- Keeps pool water out of a robot's battery and electronics box, at up to 0.3 bar outside.
- Lies in a groove 4 mm wide and 2.3 mm deep, round a rectangle of 210.3 x 125.3 mm with 9 mm corners, all measured at the groove's middle.
- A flat plastic lid closes down onto the groove's edges.
- Fourteen small screws in plastic, mostly 47 mm apart, pull the lid down. The seal may load them with no more than 50 N each, or the lid bows between them.
- Opened now and then for repair, and used again.
- Chlorinated water outside, air up to about 45 °C inside.
- 20,000 a year.

The limit of 50 N a screw matters as much as tightness. Fourteen screws allow 700 N over a groove 656 mm long, or just over 1 N a millimetre. That asks for soft rubber and a moderate squeeze.

I take a round cord, 3 mm thick, of EPDM at 50 Shore A. In the 2.3 mm groove it is squeezed by 23% and should push with about 1 N a millimetre, or 47 N a screw. This force is still to be measured. The cord fills 7.1 of the groove's 9.2 mm², so the rubber has room to spread and the lid can close onto the edges.

A cut cord would have a glued joint, which is where such seals tend to leak. This one is moulded endless, to the groove's own outline with its 9 mm corners, so it drops in without stretching.

The model, in FreeCAD:

```python
"""Box seal. A round cord of soft EPDM, 50 Shore A, moulded endless; squeezed by 23% it pushes with 1 N a mm."""

import math
import FreeCAD as App
import Part
from FreeCAD import Vector

DRAFT = 1
BOX_X, BOX_Y, BOX_UNDER_Z, BOX_Z, BOX_WALL, BOX_R = (-30, 171), 58, 98, 147, 2.8, 4
GROOVE_W = 4
CORD_D = 3
LAND = 2
BOX_FLOOR_Z = BOX_UNDER_Z + BOX_WALL
BOX_MID, BOX_L = (BOX_X[0] + BOX_X[1]) / 2, BOX_X[1] - BOX_X[0]


def lean(height, angle=DRAFT):
    return abs(height) * math.tan(math.radians(angle))


RIM_SIZE = (BOX_L + 2 * lean(BOX_Z - BOX_FLOOR_Z, 0.8), 2 * BOX_Y + 2 * lean(BOX_Z - BOX_FLOOR_Z, 0.8))


def rim_outline(out):
    r = BOX_R + 1 + out
    x0, x1 = BOX_MID - RIM_SIZE[0] / 2 - out, BOX_MID + RIM_SIZE[0] / 2 + out
    y1 = RIM_SIZE[1] / 2 + out
    y0 = -y1
    k = r * (1 - math.sqrt(0.5))
    curves = [
        Part.LineSegment(Vector(x0 + r, y0, 0), Vector(x1 - r, y0, 0)),
        Part.Arc(Vector(x1 - r, y0, 0), Vector(x1 - k, y0 + k, 0), Vector(x1, y0 + r, 0)),
        Part.LineSegment(Vector(x1, y0 + r, 0), Vector(x1, y1 - r, 0)),
        Part.Arc(Vector(x1, y1 - r, 0), Vector(x1 - k, y1 - k, 0), Vector(x1 - r, y1, 0)),
        Part.LineSegment(Vector(x1 - r, y1, 0), Vector(x0 + r, y1, 0)),
        Part.Arc(Vector(x0 + r, y1, 0), Vector(x0 + k, y1 - k, 0), Vector(x0, y1 - r, 0)),
        Part.LineSegment(Vector(x0, y1 - r, 0), Vector(x0, y0 + r, 0)),
        Part.Arc(Vector(x0, y0 + r, 0), Vector(x0 + k, y0 + k, 0), Vector(x0 + r, y0, 0)),
    ]
    return Part.Wire([c.toShape() for c in curves])


path = rim_outline(LAND + GROOVE_W / 2)
first = path.Edges[0]
start = first.valueAt(first.FirstParameter)
direction = first.tangentAt(first.FirstParameter)
cord = Part.Wire([Part.Circle(start, direction, CORD_D / 2).toShape()])
seal = path.makePipeShell([cord], True, False)

result = seal
Part.show(result)
```
